The rear end of a sheet-steel hood has to be closed. The hood is an arch of 146 mm outer radius with straight sides, rolled from 1.5 mm sheet, and its lower edge is 125 mm below the arch's centre; a fixed floor closes it from below, and a sponge strip along the floor's rear edge, 3 mm thick when free, must stay squeezed to about 2 mm against this part. Purge air inside normally stands 2 kPa over the outside, and 5 kPa if a tube bursts. Coolant splashes the outside; 150 a year.

Three sides are held by the hood, but the lower edge is free, and that is the edge that has to seal. How far it bulges decides the thickness.

Over a span of 292 mm, a flat steel plate held on three sides bulges at its free edge by roughly 0.4 mm under 2 kPa if it is 3 mm thick. The strip is squeezed by 1 mm, so it stays shut. With the hood's own 1.5 mm the bulge would be eight times as large, near 3 mm, and the strip would open. A burst tube gives about 0.9 mm, which a new strip can just follow. Sponge that has been squeezed for long takes a set and no longer springs back so far: an old strip then opens a little, and air blows out there until the tube is mended. That misses the need, so the plate must become 4 mm thick, with the added millimetre on the outside so that the strip's gap stays 2 mm. At 5 kPa it then bulges by about 0.4 mm, which leaves 0.6 mm of the squeeze for the strip's set.

As drawn, the back is still 3 mm thick: a plain plate of DC01, laser-cut to the hood's outline, with no folds or holes. It is welded to the hood's end, and both are powder-coated together against coolant.

The part in OpenSCAD (millimetres):

```openscad
// Hood back, drawn in its place in the product: x runs to the rear, z up from the product's mounting face.

$fn = 240;

AXIS_Z = 260;  // the arch's centre above the mounting face
HOOD_R = 146;
HOOD_X1 = 592;
HOOD_LOW = 135;
BACK_T = 3;

// A round crown on upright sides, across y and z.
module arch(r, low, centre = AXIS_Z) {
    steps = $fn / 2;
    polygon(concat(
        [[-r, low], [r, low]],
        [for (i = [0 : steps]) let (a = 180 * i / steps) [r * cos(a), centre + r * sin(a)]]
    ));
}

module across(x) {
    translate([x, 0, 0]) rotate([90, 0, 90]) children();
}

module back() {
    across(HOOD_X1 - BACK_T)
        linear_extrude(height = BACK_T)
            arch(HOOD_R, HOOD_LOW);
}

back();
```
